Four motor arms of a racing quadcopter meet end to end in a square ring, and this piece lies on top of them to tie the joints together. From the craft's centre, M3 screws come up from below at the corners and side middles of a 65 mm square and must find their threads here, four 5 mm posts pass through at (±28, ±28) mm, and a board that reaches 25.5 mm from the centre hangs in the middle. At full thrust each joint at a side middle bends with up to 970 N mm, shared with a floor plate whose mid-plane lies 7 mm below the arms' top face; 400 are needed a year.

The joints between arms cannot carry bending themselves, so this plate works as the upper skin of a sandwich. At 2 mm thick its centre is 8 mm from the floor plate's, and 970 N mm becomes 970 / 8 = 121 N of push. The narrowest section, beside a side screw, is 5.1 x 2 mm, so the stress is 12 MPa.

I rout it from carbon and epoxy laminate. Laminate this thin holds no useful thread, so the eight screw holes are 4.2 mm, for steel press nuts whose flanges sit on top and are pulled down onto the plate.

A 54 mm window clears the board by 1.5 mm, and its 7 mm corners leave 1.7 mm of laminate to the 5.2 mm post holes. The outside follows the screws with 5.5 mm lobes at the corners and 3.8 mm bosses at the sides. All four sides are alike, so it fits in any quarter turn.

The part in FreeCAD (millimetres):

```python
"""Brace plate."""

import math
import FreeCAD as App
import Part
from FreeCAD import Vector

PRESS_NUT_SHANK = 4.2
PLATE_T = 2
STANDOFF_CLEAR = 5.2
MID_POST = 28
QUARTERS = [(-1, -1), (1, -1), (1, 1), (-1, 1)]  # front right, front left, rear left, rear right
MID_POSTS = [(sx * MID_POST, sy * MID_POST) for sx, sy in QUARTERS]
CLAMP = 32.5  # the eight arm screws stand on a square of twice this size
CLAMP_SCREWS = [(i * CLAMP, j * CLAMP) for i in (-1, 0, 1) for j in (-1, 0, 1) if i or j]
WINDOW, WINDOW_R = 27, 7  # half width and corner of the open middle
LOBE_R, BOSS_R, SCOOP = 5.5, 3.8, (74.4, 13, -40)
CLAMP_SIDE = [(CLAMP, -CLAMP, LOBE_R), (SCOOP[0], -SCOOP[1], SCOOP[2]), (CLAMP, 0, BOSS_R), SCOOP]


def tangents(arcs):
    """The straight from each arc to the next: its start, end and heading."""
    runs = []
    for (xa, ya, ra), (xb, yb, rb) in zip(arcs, arcs[1:]):
        heading = math.atan2(yb - ya, xb - xa) + math.asin((ra - rb) / math.hypot(xb - xa, yb - ya))
        right = Vector(math.sin(heading), -math.cos(heading), 0)
        runs.append((Vector(xa, ya, 0) + right * ra, Vector(xb, yb, 0) + right * rb, heading))
    return runs


def outline(arcs):
    runs = tangents(arcs + arcs[:1])
    edges = []
    for (x, y, r), (first, end, heading), (start, _, onward) in zip(
        arcs[1:] + arcs[:1], runs, runs[1:] + runs[:1]
    ):
        halfway = heading + math.remainder(onward - heading, 2 * math.pi) / 2
        middle = Vector(x, y, 0) + Vector(math.sin(halfway), -math.cos(halfway), 0) * r
        edges.append(Part.LineSegment(first, end).toShape())
        edges.append(Part.Arc(end, middle, start).toShape())
    return Part.Face(Part.Wire(edges))


def turned(x, y, angle):
    point = App.Rotation(Vector(0, 0, 1), angle).multVec(Vector(x, y, 0))
    return point.x, point.y


def hole(x, y, radius):
    return Part.makeCylinder(radius, PLATE_T, Vector(x, y, 0))


plate = outline([(*turned(x, y, 90 * side), r) for side in range(4) for x, y, r in CLAMP_SIDE])
corner = WINDOW - WINDOW_R
window = outline([(sx * corner, sy * corner, WINDOW_R) for sx, sy in QUARTERS])

cutters = [window.extrude(Vector(0, 0, PLATE_T))]
cutters += [hole(x, y, STANDOFF_CLEAR / 2) for x, y in MID_POSTS]
cutters += [hole(x, y, PRESS_NUT_SHANK / 2) for x, y in CLAMP_SCREWS]

result = plate.extrude(Vector(0, 0, PLATE_T)).cut(cutters)
Part.show(result)
```
